Two of these springs sit in one side rail of a drive carrier and press the loaded carrier, 0.9 kg, against the opposite guide so that it does not rattle at 0.5 g; that takes 2.2 N from each with 0.4 mm between rail and guide, and the guide may also press a spring flush with the rail. Each seat is a slot 3.4 mm wide, with two ledges 1.8 mm below the rail's outer face whose outer edges are 18.6 mm apart, lips 0.28 mm above them that leave 22.8 mm for the feet, and a domed boss in the middle that rises to 0.4 mm below the rail's face. Toward the boss the ledges fall by 0.3 mm per mm, and away from it the undersides of the lips rise as steeply, so that the feet can tilt on the ledges' outer edges. The yearly need is 400,000, for warm air at up to 60 °C.

A steady push for years in warm air suits steel better than plastic, which creeps. The spring is 301 strip, 3 mm wide and 0.18 mm thick, sheared to length and formed on a multi-slide.

On supports 18.6 mm apart it gives about 48EI/L³ = 2.1 N/mm. The bow rises 3.5 mm from the ledges, so it stands 1.7 mm proud of the rail. With a 0.4 mm gap it is pressed in 1.3 mm and gives 2.7 N. Pressed flush it gives 3.6 N at about 1,000 MPa, so the strip must be of a very hard temper.

The feet are flat and 21.2 mm apart over their ends. They fit under the lips with 0.8 mm to spare at each end, and slide outward as the bow flattens. The knees have an inside radius of 0.8 mm, more than four thicknesses, for the hard strip. The crown is rounded to about 4 mm to slide along the guide.

The model, in CadQuery:

```python
"""Leaf spring. Its feet lie on y = 0, and it bows toward -y."""

from math import cos, radians, tan
import cadquery as cq

LEAF_W = 3
LEAF_T = 0.18
LEAF_RISE, LEAF_ANGLE, LEAF_CROWN, LEAF_R, LEAF_L = 3.5, 42, 4, 0.8, 21.2  # drawn free: the bay's guide presses it in, flush with the rail at most


def outline(*corners):
    """A polygon as wide as the leaf; a corner (u, v, r) is rounded."""
    body = (
        cq.Workplane("XY")
        .workplane(offset=-LEAF_W / 2)
        .polyline([c[:2] for c in corners])
        .close()
        .extrude(LEAF_W)
    )
    for u, v, r in (c for c in corners if len(c) == 3):
        body = body.edges(cq.selectors.NearestToPointSelector((u, v, 0))).fillet(r)
    return body


def leaf_corners(shift):
    """The height of the apex and the x of the knees, before rounding, of the face that lies shift outside the leaf's inner one."""
    apex = LEAF_RISE - LEAF_T - LEAF_CROWN + (LEAF_CROWN + shift) / cos(radians(LEAF_ANGLE))
    return apex, (apex - shift) / tan(radians(LEAF_ANGLE))


def leaf_side(shift):
    """All that lies above the face that is shift outside the leaf's inner one."""
    apex, knee = leaf_corners(shift)
    crown, r = LEAF_CROWN + shift, LEAF_R + LEAF_T - shift
    return outline((-LEAF_L / 2, 1), (-LEAF_L / 2, -shift), (-knee, -shift, r), (0, -apex, crown), (knee, -shift, r), (LEAF_L / 2, -shift), (LEAF_L / 2, 1))


result = leaf_side(LEAF_T).cut(leaf_side(0))
```
